Three servomotors drive a robot's wrist from the back of its arm. This part closes the arm and carries them. Coordinates are across and up, from the forearm's axis.

- Motors: 72 mm square, 3.2 kg, 164 mm long. 60 mm pilots, four M5 screws on 75 mm at 45°. Centres: (0, 0), (83.5, −12.5) and (−84.1, −12.6).
- The middle motor drives a shaft directly and must be centred. The outer two slide ±1.5 mm sideways to tension belts, on 5.5 mm wide slots in their flanges. The one at (83.5, −12.5) bears on the plate through an 8 mm quill flange with the same pilot and slots.
- Arm's rear face: 252 mm wide, from −54 to +48 high in the middle and from −48 to +26 near the sides, which are slightly pointed. M5 threads at (0, −42), (±42, 30), (±41, −44), (±72, 27.5); 5 mm dowels at (−55, 29) and (20, −44). The arm's holes are blind, and flange sealant closes the joint.
- IP65 toward the outside, also while the motors slide. The room inside is dry.
- 5 to 55 °C, 400 a year.

Position matters most here: one motor must line up with a shaft, and the other two with their belts. I mill the plate from 12 mm 6061-T6, with all three pilots and the dowel holes in one set-up.

The middle pilot bore is 60 mm with a lead-in. The outer two are 63 mm, which gives the ±1.5 mm of slide. A 67 mm recess, 1.6 mm deep, round each bore takes an O-ring of 2 mm cord under the flange. It seals on a flat face, so it still works when the motor moves. At full slide the flange's screw slots come 0.8 mm inside the recess's rim, 0.2 mm short of the cord's middle, so only the inner half of the cord is sure to seal there. Below the outer recesses nearly 4 mm of wall is left to the plate's edge.

The twelve motor threads go right through for full length in aluminium, so they need thread lock to seal. The seven plate screws have heads sunk 5.5 mm, because the motor flanges leave them little room. The outline follows the arm's rear face. The joint between them needs flange sealant, laid inside the ring of screw and dowel holes, as these go through the plate and let water in as far as that face.

CAD program (build123d, mm):

```python
"""Motor plate."""

import math
from dataclasses import dataclass
from build123d import *

PX = (1, 0, 0)
PY = (0, 1, 0)
PZ = (0, 0, 1)
NZ = (0, 0, -1)
ORIGIN = (0, 0, 0)
SIDES = (-1, 1)
LEAD = 0.5  # lead-in chamfer of seats and spigots
DOWEL_SLIP = 5.05  # slides onto the 5 mm dowels
PITCH = {3: 0.5, 4: 0.7, 5: 0.8, 6: 1, 8: 1.25, 10: 1.5, 12: 1.75, 16: 2, 20: 2.5}  # ISO 261
CLEAR = {3: 3.4, 4: 4.5, 5: 5.5, 6: 6.6, 8: 9, 20: 22}  # ISO 273


def on(at, way, turn=0):
    """The plane through a point, square to a direction, turned about it."""
    plane = Plane(at, x_dir=Vector(PY if abs(way[0]) > 0.9 else PX).project_to_plane(Plane(ORIGIN, z_dir=way)), z_dir=way)
    return Plane(plane.location * Rot(0, 0, turn))


def put(at, way, turn=0):
    return on(at, way, turn).location


def polar(radius, angle):
    return radius * math.cos(math.radians(angle)), radius * math.sin(math.radians(angle))


def spot(place, *point):
    """A point of a placed frame, in the frame's parent."""
    return tuple((place * Pos(*point)).position)


def ring(at, way, pcd, angles):
    """Points on a pitch circle: at these angles, or so many at even steps that straddle the first axis."""
    if isinstance(angles, int):
        angles = [(k + 0.5) * 360 / angles for k in range(angles)]
    return [spot(put(at, way), *polar(pcd / 2, a), 0) for a in angles]


def outline(corners, plane=Plane.XY):
    """A polygon; a third number rounds that corner."""
    with BuildSketch(plane) as sketch:
        Polygon(*[c[:2] for c in corners], align=None)
        for u, v, radius in (c for c in corners if len(c) > 2):
            fillet(sketch.vertices().sort_by_distance((u, v, 0))[0], radius)
    return sketch.sketch


def box(u0, u1, v0, v1, *radius):
    return [(u0, v0, *radius), (u1, v0, *radius), (u1, v1, *radius), (u0, v1, *radius)]


def centred(width, height, *radius):
    return box(-width / 2, width / 2, -height / 2, height / 2, *radius)


def raised(sketch, way, height, draft=0, mode=Mode.ADD):
    """Extrudes a sketch along a direction, with draft."""
    face = sketch.faces()[0]
    prism = extrude(face, amount=height, dir=way, mode=Mode.PRIVATE).solid()
    if draft:
        walls = [wall for wall in prism.faces() if abs(wall.normal_at().dot(Vector(way))) < 0.01]
        prism = prism.draft(walls, Plane(face.center(), z_dir=way), draft)
    add(prism, mode=mode)


def turned(profile, at=ORIGIN, way=PZ, mode=Mode.ADD):
    """Revolves corners (diameter, height, radius) about an axis."""
    plane = on(at, way)
    half = outline([(c[0] / 2, *c[1:]) for c in profile], Plane(plane.origin, x_dir=plane.x_dir, z_dir=-plane.y_dir))
    revolve(half.faces(), Axis(at, way), mode=mode)


@dataclass(frozen=True)
class Holes:
    """Holes from points on a face that looks along way: plain, "tap" or "ream". A seat (diameter, height) is cleared above each."""

    name: str
    spots: list
    way: tuple
    d: float
    depth: float
    kind: str = "plain"
    through: bool = False
    seat: tuple = ()
    fine: float = 0
    runout: int = 3  # pitches that the drill goes beyond a blind thread

    @property
    def pitch(self):
        return self.fine or PITCH[self.d]

    @property
    def drill(self):
        return {"plain": self.d, "ream": self.d - 0.2}.get(self.kind) or round(self.d - self.pitch + 0.01, 1)

    @property
    def drilled(self):
        return self.depth + (0 if self.through or self.kind == "plain" else 1 if self.kind == "ream" else self.runout * self.pitch)

    def places(self, lift=0):
        return [put(at, self.way) * Pos(0, 0, lift) for at in self.spots]

    def cutters(self):
        profile = [(0, self.seat[1]), self.seat, (self.seat[0], 0), (self.d, 0)] if self.seat else [(0, 1), (self.d, 1)]
        profile += [(self.d, -self.depth)]
        if self.drilled > self.depth:
            profile += [(self.drill, -self.depth), (self.drill, -self.drilled)]
        point = 0 if self.through else self.drill / 2 * math.tan(math.radians(20))
        with BuildPart() as cutter:
            turned([*profile, (0, -self.drilled - point)])
        return [place * cutter.part for place in self.places()]


@dataclass(frozen=True)
class Seat:
    """A round machined face or bore, from its floor up along way. It is open within cored; a fit has a lead-in; an island stays."""

    name: str
    at: tuple
    way: tuple
    d: float
    height: float
    cored: float = 0
    fit: bool = False
    island: float = 0
    undercut: bool = False

    def cutters(self):
        mouth = [(self.d, self.height - LEAD), (self.d + 2 * LEAD, self.height)] if self.fit else [(self.d, self.height)]
        with BuildPart() as cutter:
            turned([(self.island, 0), (self.d, 0), *mouth, (self.island, self.height)], self.at, self.way)
        return [cutter.part]


@dataclass(frozen=True)
class Flat:
    """A pad that is milled flat: the middle of the finished face, its extent, the stock above it, and the corners that the cutter leaves."""

    name: str
    at: tuple
    way: tuple
    length: float
    width: float
    height: float
    corner: float = 0
    turn: float = 0

    def sketch(self):
        return outline(centred(self.length, self.width, *[self.corner] * bool(self.corner)), on(self.at, self.way, self.turn))

    def cutters(self):
        with BuildPart() as cutter:
            raised(self.sketch(), self.way, self.height)
        return [cutter.part]


@dataclass(frozen=True)
class BackFace:
    """The seats of screws in four pockets behind a flange. A disc cutter reaches round the rim, and sweeps an arc in each pocket."""

    at: tuple
    way: tuple  # toward the spindle
    pcd: float
    d: float = 45
    width: float = 4
    neck: float = 12
    inset: float = 6.3  # of the cutter's edge from the pitch circle
    sweep: float = 33
    name: str = "screw seats"

    @property
    def path_r(self):
        return (self.pcd + self.d) / 2 - self.inset

    def arcs(self):
        return [(a - self.sweep / 2, a + self.sweep / 2) for a in range(45, 360, 90)]

    def cutters(self):
        with BuildPart() as cutter:
            with BuildSketch(on(self.at, self.way)):
                for start, _ in self.arcs():
                    SlotArc(Edge.make_circle(self.path_r, start_angle=start, end_angle=start + self.sweep), self.d)
            extrude(amount=-self.width)
        return cutter.solids()


@dataclass(frozen=True)
class Notch:
    """A V groove of 120 degrees that marks an axis's zero, in a face that looks along way."""

    at: tuple
    way: tuple
    turn: float = 0
    length: float = 8
    depth: float = 1
    name: str = "zero notch"

    def ends(self):
        return ring(self.at, self.way, self.length, (self.turn, self.turn + 180))

    def cutters(self):
        plane, half = on(self.at, self.way, self.turn), (self.depth + 0.2) * math.tan(math.radians(60))
        with BuildPart() as cutter:
            raised(outline([(0, -self.depth), (half, 0.2), (-half, 0.2)], Plane.YZ.offset(-self.length / 2)), PX, self.length)
            for side in SIDES:
                x = side * self.length / 2
                revolve(outline([(0, -self.depth), (-side * half, 0.2), (0, 0.2)], Plane.YZ.offset(x)).faces(), Axis((x, 0, 0), PZ), 180)
        return [plane.location * cutter.part]


def machine(*features):
    """Cuts faces and bores, then holes."""
    for kinds in ((Flat, Seat, BackFace), (Holes, Notch)):
        if cutters := [cutter for feature in features if isinstance(feature, kinds) for cutter in feature.cutters()]:
            add(cutters, mode=Mode.SUBTRACT)


@dataclass(frozen=True)
class Motor:
    """The flange face lies on z = 0, the shaft points down, the sockets stand on the +x side."""

    side: float
    length: float
    corner: float
    pilot: float
    pcd: float
    screw: int
    shaft: int
    reach: float
    end_screw: int
    rotor: float
    stack: float
    plug: float
    slide: float = 0  # each way along y, in the slots of its flange

    @property
    def brake_z(self):
        return STACK_Z + self.stack + 26

    def sockets(self):
        return [(self.side / 2, side * self.side / 4.5, self.length - 18) for side in SIDES]


WRIST_MOTOR = Motor(72, 164, 16, 60, 75, 5, 14, 30, 5, 36, 60, 21, 1.5)
STACK_Z = 30
CORNERS = (45, 135, 225, 315)
BELT_PITCH = 5


@dataclass(frozen=True)
class Belt:
    """A toothed belt round pulleys (x, y, teeth), counterclockwise; the first has a groove at the angle turn."""

    teeth: int
    wide: float
    pulleys: list
    turn: float = 0

    def wraps(self):
        """For each pulley: centre, pitch radius, the angles at which the belt runs on and off, and how far along the belt it runs on."""
        circles = [(Vector(x, y), teeth * BELT_PITCH / (2 * math.pi)) for x, y, teeth in self.pulleys]
        spans = [(b - a, r - s) for (a, r), (b, s) in zip(circles, circles[1:] + circles[:1])]
        offs = [math.degrees(math.atan2(span.Y, span.X) - math.acos(drop / span.length)) for span, drop in spans]
        along = circles[0][1] * math.radians(offs[-1] - self.turn)
        for k, ((centre, r), (span, drop)) in enumerate(zip(circles, spans)):
            wrap = (offs[k] - offs[k - 1]) % 360
            yield centre, r, offs[k - 1], offs[k - 1] + wrap, along
            along += r * math.radians(wrap) + math.sqrt(span.length**2 - drop**2)

    def turns(self):
        """The angle of a groove on each pulley."""
        return [start - math.degrees(along / r) for _, r, start, _, along in self.wraps()]


def motor_belt(teeth, wide, driven, driver, toward):
    """From a pulley on the origin to a motor's, as far away as the belt is long."""
    free, step = BELT_PITCH * (teeth - (driven + driver) / 2), BELT_PITCH * (driven - driver) / math.pi
    return Belt(teeth, wide, [(0, 0, driven), (*polar((free + math.sqrt(free**2 - 2 * step**2)) / 4, toward), driver)])


ARM_REAR = -10
ARM_FRONT = 316
MOTOR_PLATE = 12
ARM_FLANGE = 12
BEAM = [  # x; half width and height of the side crease; half width, top and bottom of the shoulders; crown; keel; corner radius
    (ARM_REAR - 5, 126, -14, 122, 26, -48, 48, -54, 12),
    (60, 119, -11, 114, 31, -50, 52, -57, 14),
    (130, 103, -8, 97, 40, -55, 57, -62, 18),
    (200, 85, -4, 78, 50, -59, 62, -66, 26),
    (258, 73, -1, 62, 55, -58, 67, -68, 38),
    (ARM_FRONT - ARM_FLANGE + 1, 70, 0, 51, 51, -51, 70, -70, 50),
]
WRIST_MOTOR_DROP = 8.5  # degrees: the outer motors lie below the forearm's axis
A4_BELT = motor_belt(60, 12, 32, 20, -WRIST_MOTOR_DROP)
A5_BELT = motor_belt(64, 9, 30, 30, 180 + WRIST_MOTOR_DROP)
MOTOR_PLATE_SPOTS = [(0, -42), *[(side * y, z) for side in SIDES for y, z in ((42, 30), (41, -44), (72, 27.5))]]
MOTOR_PLATE_PINS = [(-55, 29), (20, -44)]


def beam_corners(row, less=0):
    _, half, crease, edge, upper, lower, crown, keel, r = row
    side = [(edge - less, lower + less, r - less), (half - less, crease, r - less), (edge - less, upper - less, r - less)]
    return [(0, keel + less, r), *side, (0, crown - less, r), *[(-y, z, radius) for y, z, radius in side[::-1]]]


WRIST_MOTOR_SPOTS = [A4_BELT.pulleys[1][:2], A5_BELT.pulleys[1][:2], (0, 0)]
MOTOR_PLATE_SCREWS = Holes("plate screws", [(*at, 5.5) for at in MOTOR_PLATE_SPOTS], NZ, CLEAR[5], MOTOR_PLATE - 5.5, through=True, seat=(10, 5.5))
FLANGE_CORD, FLANGE_RECESS = 2, 1.6  # the O-ring under each wrist motor's flange
PILOT_PLAY = (2 * WRIST_MOTOR.slide, 2 * WRIST_MOTOR.slide, 0)  # the outer motors slide in to take their belts, and out to tension them
FLANGE_RING = WRIST_MOTOR.pilot + PILOT_PLAY[0]
MOTOR_PLATE_CUTS = [
    *[Seat("O-ring recess", (*at, FLANGE_RECESS), NZ, FLANGE_RING + 2 * FLANGE_CORD, FLANGE_RECESS) for at in WRIST_MOTOR_SPOTS],
    *[Seat("motor pilot", (*at, MOTOR_PLATE), NZ, WRIST_MOTOR.pilot + play, MOTOR_PLATE - FLANGE_RECESS, fit=not play) for at, play in zip(WRIST_MOTOR_SPOTS, PILOT_PLAY)],
    Holes("motor screws", [p for at in WRIST_MOTOR_SPOTS for p in ring((*at, 0), NZ, WRIST_MOTOR.pcd, CORNERS)], NZ, 5, MOTOR_PLATE, "tap", True),  # they open into the belts' room; thread lock seals them
    MOTOR_PLATE_SCREWS,
    Holes("dowels", [(*at, 0) for at in MOTOR_PLATE_PINS], NZ, DOWEL_SLIP, MOTOR_PLATE, "ream", True),
]

with BuildPart() as plate:
    raised(outline(beam_corners(BEAM[0])), PZ, MOTOR_PLATE)
    machine(*MOTOR_PLATE_CUTS)

result = plate.part
```
